Above the mower's blades a V-belt drives the generator, and clippings or stones must not reach it. Enclose it from below. Datum: crankshaft axis on the deck's underside, x rearward. The engine pulley is 100 mm across at x 0. The generator pulley, 64 mm across, is at x 220 and slides 15 mm rearward to tension the belt. The lowest point of either, a screw head, is 28.3 mm down. A rotating hub of 44 mm diameter continues downward at x 0. Screw ends on the blade disc pass 39.6 mm below the deck. Four M6 studs hang from the deck at x −40 and 260, y ±71. Wet grass packs into every gap, and water that gets in must get out. The guard comes off from below for a belt change, once the hub and the blade disc are off. Build rate: 400 a year, one each.

Height is tight: the pulley's screw head ends at 28.3 mm and the disc's screws pass at 39.6 mm. A tray 33 mm deep in 2 mm sheet has its floor's upper face at 31 mm. That leaves 2.7 mm above the floor and 6.6 mm below it.

The inside is 116 mm wide, 8 mm beyond the large pulley on each side. The rear wall's inner face is at x 272, 5 mm behind the small pulley when it is slid fully out. Flanges to y ±79 lie against the deck, with 6.6 mm holes for the studs. The hub passes through a 47 mm hole with 1.5 mm all round, too little for most clippings.

At 400 a year a drawing die would not pay, so the tray is one laser-cut DC01 blank with six bends. The reliefs that the bends need at the lower corners also let water drain. It is powder coated.

The reliefs are 4 mm, which is all that a 2 mm inner radius in 2 mm sheet needs. That leaves holes of about 3 mm, which keep out all but fine bits and still drain. Reliefs of 6 mm would each leave a hole about 6 mm wide, through which clippings and small stones can reach the belt.

CAD program (build123d, mm):

```python
"""Belt guard."""

from build123d import *

SIDES = (-1, 1)
BACK = (1, 0, 0)
CLEAR = {3: 3.4, 4: 4.5, 5: 5.5, 6: 6.6, 8: 9, 10: 11}
SHEET = 2
BLADE_HUB = (44, 38)
GUARD_X, GUARD_Y, GUARD_DEPTH = (-60, 274), (59, 79), 33
GUARD_STUDS = [(x, s * 71) for x in (-40, 260) for s in SIDES]
HUNG = (Align.CENTER, Align.CENTER, Align.MAX)


def fold(points, thickness, radius, plane):
    """The section of a bent sheet, from its middle line; one inner radius, or one for each bend."""
    radii = radius if isinstance(radius, tuple) else [radius] * (len(points) - 2)
    with BuildSketch(plane) as sketch:
        with BuildLine():
            FilletPolyline(*points, radius=[r + thickness / 2 for r in radii])
        trace(line_width=thickness)
    return sketch.sketch


(wall, edge), middle, relief = GUARD_Y, SHEET / 2, 2 * SHEET  # relief: sheet and inner radius, no more, to keep stones out
top, floor, ends = -middle, middle - GUARD_DEPTH, (GUARD_X[0] + middle, GUARD_X[1] - middle)
with BuildPart() as part:  # a box under the deck, with end walls that stop 1 short of it; the reliefs at its lower corners drain it
    extrude(fold([(-edge, top), (-wall, top), (-wall, floor), (wall, floor), (wall, top), (edge, top)], SHEET, SHEET, Plane.YZ.offset(GUARD_X[0])), GUARD_X[1] - GUARD_X[0], dir=BACK)
    with Locations(*[(x, 0, -GUARD_DEPTH) for x in GUARD_X]):
        Box(2 * relief, 2 * edge, 2 * relief, mode=Mode.SUBTRACT)
    extrude(fold([(ends[0], top), (ends[0], floor), (ends[1], floor), (ends[1], top)], SHEET, SHEET, Plane.XZ), wall + middle - relief, both=True)
    with Locations(*[(x, 0, top) for x in ends]):
        Box(SHEET, 2 * (wall - middle - 0.4), GUARD_DEPTH - relief - middle, align=HUNG)
    Hole(BLADE_HUB[0] / 2 + 1.5)
    with Locations(*GUARD_STUDS):
        Hole(CLEAR[6] / 2)

result = part.part
```
